- Upright at one front corner of a cable stripper's welded stand. It also carries one bearing of a cross shaft.
- Datum: lower end and outer corner edge.
- Stands between two corners of 40 x 40 x 4 angle rails, 327 apart, flush with their outer front and side faces.
- Front face: a UCP205 pillow block, foot 38 wide and 140 long, shaft at height 262 and 36.5 in front of the face. Its two M10 bolts are 105 apart in height and 20 from the corner. Its foot reaches 5 past the upright's upper end, onto the rail.
- Front face also: an M6 cover screw at height 172, 20 from the corner.
- Side face: M6 screws at heights 262 (back plate) and 74 (guard), both 20 from the corner.
- Belt pull on the bearing: about 1 kN running and 2 kN in a stall, toward the motor: into the front face, and 35° downward from square.
- Dry, dusty shed. 500 a year.

Two faces at right angles have to carry screws, and both must lie flush with the rails. A length of the same 40 x 40 x 4 angle gives both without any folding or welding of its own. I saw it square at 327 mm and drill it. The pillow block's foot and the back plate both lie across the weld at its upper end, so that weld must be ground flush on both outer faces.

The pillow block bolts pass 11 mm holes at heights 209.5 and 314.5. The three M6 screws get 6.6 mm holes, so small weld errors can be taken up.

In a stall, the 2 kN is 1.64 kN square to the front face and 1.15 kN down. The first, at height 262, puts 1,640 x 65 / 327 = 326 N on the lower end. The second acts 49.6 mm in front of the section's centroid and adds 1,150 x 49.6 / 327 = 174 N. At the lower bolt hole that is 500 x 209.5 = 105 N m. The drilled section has a modulus of about 1,540 mm³, so the stress is 68 N/mm², or about 90 if the angle is free to bend sideways as well. The downward load itself presses with only 4 N/mm². All this is well within S235.

The model, in FreeCAD:

```python
"""Near front leg."""

import math
import FreeCAD as App
import Part
from FreeCAD import Vector

ANGLE, ANGLE_WALL = 40, 4
STAND_FRONT = 240
STAND_TOP = 575
FOOT_H = 168
DECK_Z = FOOT_H + ANGLE  # top of the lower frame
LEG_L = STAND_TOP - ANGLE - DECK_Z
LEG_X = STAND_FRONT - ANGLE / 2
GUARD_T = 1.2
CLEARANCE = {4: 4.5, 5: 5.5, 6: 6.6, 8: 9, 10: 11, 12: 13.5}
COUNTER_Z = 470
HAT_H = 150
HAT_SCREW = HAT_H / 2 + 15
NEAR_GUARD = [(-65, 729, 60), (35, 585, 220), (268, 483, 140), (239, 462, 160), (68, 615, 380), (2, 307, 75)]
TAB_HOLE = 13
X, Y = Vector(1, 0, 0), Vector(0, 1, 0)
SIDES = (-1, 1)


def angle_section(u=1, v=1):
    """The angle with its heel at the origin and its legs toward u and v."""
    # square root and toes, as the stock has them
    points = [
        (0, 0),
        (ANGLE, 0),
        (ANGLE, ANGLE_WALL),
        (ANGLE_WALL, ANGLE_WALL),
        (ANGLE_WALL, ANGLE),
        (0, ANGLE),
        (0, 0),
    ]
    return Part.Face(Part.makePolygon([Vector(u * x, v * y, 0) for x, y in points]))


def hole(diameter, point, way):
    """A drill through one wall of the angle, from its outer face along way."""
    return Part.makeCylinder(diameter / 2, ANGLE_WALL + 2, point - way, way)


# The guard's screw in the leg sits on the guard's large lower arc, inset to the tab holes
arc_x, arc_z, arc_r = NEAR_GUARD[4]
guard_screw_z = arc_z - math.sqrt((arc_r - GUARD_T - TAB_HOLE) ** 2 - (LEG_X - arc_x) ** 2)

PILLOW_E = 105  # bolt spacing
side = -1

leg = angle_section(-1, -side).extrude(Vector(0, 0, LEG_L))
counter_z = COUNTER_Z - DECK_Z
middle = -side * ANGLE / 2

# UCP205 frame
holes = [hole(CLEARANCE[10], Vector(0, middle, counter_z + s * PILLOW_E / 2), -X) for s in SIDES]
holes += [
    hole(CLEARANCE[6], Vector(0, middle, counter_z - HAT_SCREW), -X),
    hole(CLEARANCE[6], Vector(-ANGLE / 2, 0, counter_z), Y * -side),
    hole(CLEARANCE[6], Vector(LEG_X - STAND_FRONT, 0, guard_screw_z - DECK_Z), Y * -side),
]

result = leg.cut(holes)
Part.show(result)
```
